Wanted: the roof and rear wall of the hood over a drill rig's motor, cooler and electrical box. Two people take it off for major service.

All sizes are from the hood's front face, its centre line and its lower edge.

- Hood: 1,100 mm wide; rear face 1,060 back; top 744 up. The sloping front panel ends 199 back.
- M6 nuts in the side panels, 530 either side: on top at 250, 700 and 1,000 back; at the rear at 47, 374 and 694 up. One more on a brace, on the centre line, 225 back.
- Electrical box: 640 wide, centred, from 8 to 408 up. Its door side faces rearward in the plane of the rear wall and must stay accessible.
- Warm air leaves at the rear through at least 450 cm².
- Four tie lugs will be welded on top, near the sides.
- Rain, dust and shaking. 40 a year.

Roof and rear wall are one sheet with one bend, so the upper rear edge has no seam to leak or rattle. At forty a year a brake fold costs nothing in tooling.

I use 3 mm S235. It stands up to a hose coil and rough hands, and the panel weighs about 34 kg, which two people can lift. The roof starts 200 mm back, just behind the front panel's edge. That leaves a slit across the hood, over 1 mm wide at its narrowest and 4 mm at the top. Left open, it would let in the rain that runs off the roof, so I have it filled with elastic sealant over the full 1,100 mm once both panels are screwed down. For service the bead is cut with a knife before this panel is lifted, and a new one is laid once it is back on.

The rear wall is cut out 650 mm wide and 413 high from its lower edge. That clears the electrical box by 5 mm at the sides and top, and lets the whole panel lift straight off over it. Above the cut-out lie fifteen slots of 260 x 14 mm, about 540 cm² together.

The thirteen screw holes are 7 mm for M6, which takes up the error of a folded panel on a welded frame.

CAD program (OpenSCAD, mm):

```openscad
// Hood roof, drawn upside down: the roof's outer face lies on z = 0 and the rear wall's on y = 0, with z down and y toward the hood's front.
//
// The heights among the constants are from the ground; the hood's lower edge is at FLOOR_Z.

$fn = 96;

SIDES = [-1, 1];
CLEAR_6 = 6.6;
TANK_Z = 750;
TANK_H = 176;
FLOOR_Z = TANK_Z + TANK_H;
FLOOR_T = 8;
HOOD_W = 1100;
HOOD_TOP = 1670;
SKIN = 3;
SKIN_R = 3;
HOOD_L = 1060;
SKIN_BEND = SKIN + SKIN_R;
ROOF_FRONT = 200;  // the slit between this edge and the front panel is filled with elastic sealant
HOOD_SCREW_X = 530;
LOW_SCREW_Z = 973;
ROOF_SCREW_YS = [250, 700, 1000];
REAR_SCREW_ZS = [LOW_SCREW_Z, 1300, 1620];
BRACE_Y = 225;
VENT_L = 260;
VENT_W = 14;
VENT_PITCH = 36;
BOX_W = 640;
BOX_H = 400;

drop = HOOD_TOP - FLOOR_Z;
eps = 0.1;

function arc(centre, r, from, to, steps = 24) =
    [for (i = [0:steps]) let (a = from + (to - from) * i / steps) centre + r * [cos(a), sin(a)]];

// The folded sheet's section, y across and z up.
module sheet_profile() {
    centre = [SKIN_BEND, SKIN_BEND];
    front = HOOD_L - ROOF_FRONT;
    polygon(concat(
        [[SKIN, drop], [0, drop]],
        arc(centre, SKIN_BEND, 180, 270),
        [[front, 0], [front, SKIN]],
        arc(centre, SKIN_R, 270, 180)
    ));
}

module rounded_rectangle(w, h, r) {
    offset(r = r) square([w - 2 * r, h - 2 * r], center = true);
}

module slot(l, w) {
    hull()
        for (s = SIDES)
            translate([s * (l - w) / 2, 0]) circle(d = w);
}

module screw_hole() {
    circle(d = CLEAR_6 + 0.4);
}

// Openings in the rear wall, x across and z up.
module rear_openings() {
    translate([0, drop])
        rounded_rectangle(BOX_W + 10, 2 * (BOX_H + FLOOR_T + 5), 6);
    translate([0, (drop - BOX_H) / 2])
        for (i = [-1:1], j = [-2:2])
            translate([i * (VENT_L + 40), j * VENT_PITCH]) slot(VENT_L, VENT_W);
    for (z = REAR_SCREW_ZS, s = SIDES)
        translate([s * HOOD_SCREW_X, HOOD_TOP - z]) screw_hole();
}

module roof_holes() {
    for (y = ROOF_SCREW_YS, s = SIDES)
        translate([s * HOOD_SCREW_X, HOOD_L - y]) screw_hole();
    translate([0, HOOD_L - BRACE_Y]) screw_hole();
}

module hood_roof() {
    difference() {
        rotate([90, 0, 90])
            linear_extrude(HOOD_W, center = true) sheet_profile();
        translate([0, SKIN + eps, 0])
            rotate([90, 0, 0])
                linear_extrude(SKIN + 2 * eps) rear_openings();
        translate([0, 0, -eps])
            linear_extrude(SKIN + 2 * eps) roof_holes();
    }
}

hood_roof();
```
